- Keeps a belt idler in the middle of its fixed axle.
- The idler turns on two 6004 bearings side by side, 24 wide together. The axle is 20, easing to 19.6 towards its ends.
- Two steel cheeks, welded to the table's frame, hold the axle. Their inner faces are 34.5 from the idler's middle, and one spacer fills the gap on each side.
- The bearings' inner rings are 27 outside. Everything beyond that turns.
- The axle lies in a 20 wide slot in each cheek, and is moved along it to tension the belt.
- Load: the belt's side push, up to 100 N.
- 300 a year.

The gap on each side is 34.5 - 12 = 22.5. A length of 22.3 would leave 0.2 of play, so on paper the idler could shift by only a few tenths.

That is too little for welded cheeks, whose gap of 69 can come out 1 narrower or wider. At 68, the bearings and two such spacers, 68.6 together, wouldn't go in. The spacer is therefore 21.8 long, 0.7 less than the gap. The stack is then 67.6 and goes in at 68; at 70 the idler can shift by 1.2 either way, which does a belt running the table's 10 m no harm.

The outside diameter has to satisfy two neighbours. It must stay under 27, or it would rub on the turning part of the bearing. It must also be well over 20, or it would slip into the cheek's slot. At 26 it bears on 3 mm of cheek above and below the slot.

The bore is 20.25, so the spacer slides over the axle by hand. It is turned and parted from C45 bar: a plain ring with square ends, since 100 N on some 200 mm² is next to nothing.

CAD program (OpenSCAD, mm):

```openscad
// Idler spacer. z runs from the bearing's face, 12 from the idler's middle, towards the cheek.

$fn = 96;

AXLE_D = 20;
CHEEK_X = 42;
CHEEK_T = 15;
IDLER_BEARING_W = 12;

bore = AXLE_D + 0.25;
outside = 26;
width = CHEEK_X - CHEEK_T / 2 - IDLER_BEARING_W - 0.7; // the welded cheeks' gap may come out 1 narrower
eps = 0.01;

difference() {
    cylinder(d = outside, h = width);
    translate([0, 0, -eps])
        cylinder(d = bore, h = width + 2 * eps);
}
```
